This is the body of a car door check's housing: it holds two sprung sliders that squeeze an arm between them, and it bolts to the door. Taking the arm's mid-plane as datum, the arm's surface lies up to 4.15 mm out, followed on each side by a slider 9.5 mm long, 17.95 mm wide and 14.25 mm deep with 3 mm corners, and a spring that needs 7.2 mm and pushes outward with 655 N; the arm is 12 mm wide and stands up to 5 degrees askew. A 1.52 mm plate with folding tabs shuts the open side, two M6 bolts 60 mm apart come through it at 8 N m and find their threads here, and the opposite side strikes a 29 by 22 mm bumper with up to 5 kN; the line can't weld, and 200,000 are needed a year.

Adding up the stack gives the room inside: 2 × (4.15 + 9.5 + 7.2) = 41.7 mm long. It is 18.2 mm wide and 14.5 mm deep, so the sliders have 0.25 mm of play.

I draw it from 1.9 mm S355MC and zinc plate it. The floor's inside edge has a 2.8 mm radius, which clears the sliders' 3 mm corners. A window of 10.3 by 15.6 mm, pierced after drawing, lets the askew arm through and leaves floor on both sides to meet the bumper.

Welded nuts are ruled out, and the flange alone holds less than two turns of thread. Collars extruded from the flange make the threads 3.4 mm long. The bolts clamp with about 8 / (0.2 × 0.006) = 6.7 kN, and I estimate that the threads strip near 11 kN, which is to be tested. The flange is 76.5 mm long and 21 mm wide where the tabs fold round it.

The part in CadQuery (millimetres):

```python
"""Cup."""

import cadquery as cq

ARM_W = 12
HUMP_T = 8.3
CUP_T = 1.9
PLATE_L, PLATE_W, PLATE_R = 76.5, 21, 5.5
RIM_L = 43.5
RIM_W = 23.4
RIM_R = 0.5
CUP_L, CUP_W, CUP_H = 45.5, 22, 14.5
CUP_CORNER, CUP_EDGE, CUP_ROOT = 6.5, 4.7, 1.6
BOLT_PITCH = 60
THREAD_D = 6
TAP_DRILL = 5
THREAD_L = 3.4  # through the flange and a collar behind it; the bolts are tightened to 8 N m
COLLAR_WALL, COLLAR_MOUTH, COLLAR_ROOT = 1.2, 1, 0.3  # extruded from the hole's own metal
WINDOW_R = 1.5
FLOOR_WINDOW = (HUMP_T + 2, ARM_W + 3.6)  # clears the arm where it stands 5 degrees askew in mid swing
BOLTS = [(-BOLT_PITCH / 2, 0), (BOLT_PITCH / 2, 0)]


def cup_form(out):
    """All that lies under the cup's inner face (out = 0) or its outer face (out = CUP_T)."""
    less = CUP_T - out
    boss = (
        cq.Workplane("XY", origin=(0, 0, out))
        .rect(CUP_L - 2 * less, CUP_W - 2 * less)
        .extrude(CUP_H)
        .edges("|Z")
        .fillet(CUP_CORNER - less)
        .faces(">Z")
        .edges()
        .fillet(CUP_EDGE - less)
    )
    flange_root = cq.selectors.BoxSelector((-CUP_L, -CUP_W, out - 0.01), (CUP_L, CUP_W, out + 0.01))
    collars = (
        cq.Workplane("XY")
        .pushPoints(BOLTS)
        .circle(TAP_DRILL / 2 + COLLAR_WALL * out / CUP_T)
        .extrude(THREAD_L)
    )
    return (
        cq.Workplane("XY", origin=(0, 0, out))
        .rect(PLATE_L + 2 * CUP_H, RIM_W + 4 * CUP_H)
        .extrude(-CUP_H)
        .union(boss)
        .edges(flange_root)
        .fillet(CUP_ROOT + less)
        .union(collars)
        .edges("%CIRCLE")
        .filter(lambda e: e.IsClosed() and abs(e.Center().z - out) < 0.01)
        .fillet(COLLAR_ROOT if out else COLLAR_MOUTH)
    )


def plate_outline():
    rim = cq.Workplane("XY").rect(RIM_L, RIM_W).extrude(2 * CUP_H, both=True)
    return (
        cq.Workplane("XY")
        .rect(PLATE_L, PLATE_W)
        .extrude(2 * CUP_H, both=True)
        .edges("|Z")
        .fillet(PLATE_R)
        .union(rim)
    )


window = (
    cq.Workplane("XY")
    .rect(*FLOOR_WINDOW)
    .extrude(2 * CUP_H, both=True)
    .edges("|Z")
    .fillet(WINDOW_R)
)
threads = cq.Workplane("XY").pushPoints(BOLTS).circle(THREAD_D / 2).extrude(2 * CUP_H, both=True)
trim = (
    plate_outline()
    .edges("|Z")
    .filter(lambda e: abs(e.Center().x) < RIM_L / 2 + 0.01)
    .fillet(RIM_R)
    .cut(window)
    .cut(threads)
)

result = cup_form(CUP_T).cut(cup_form(0)).intersect(trim)
```
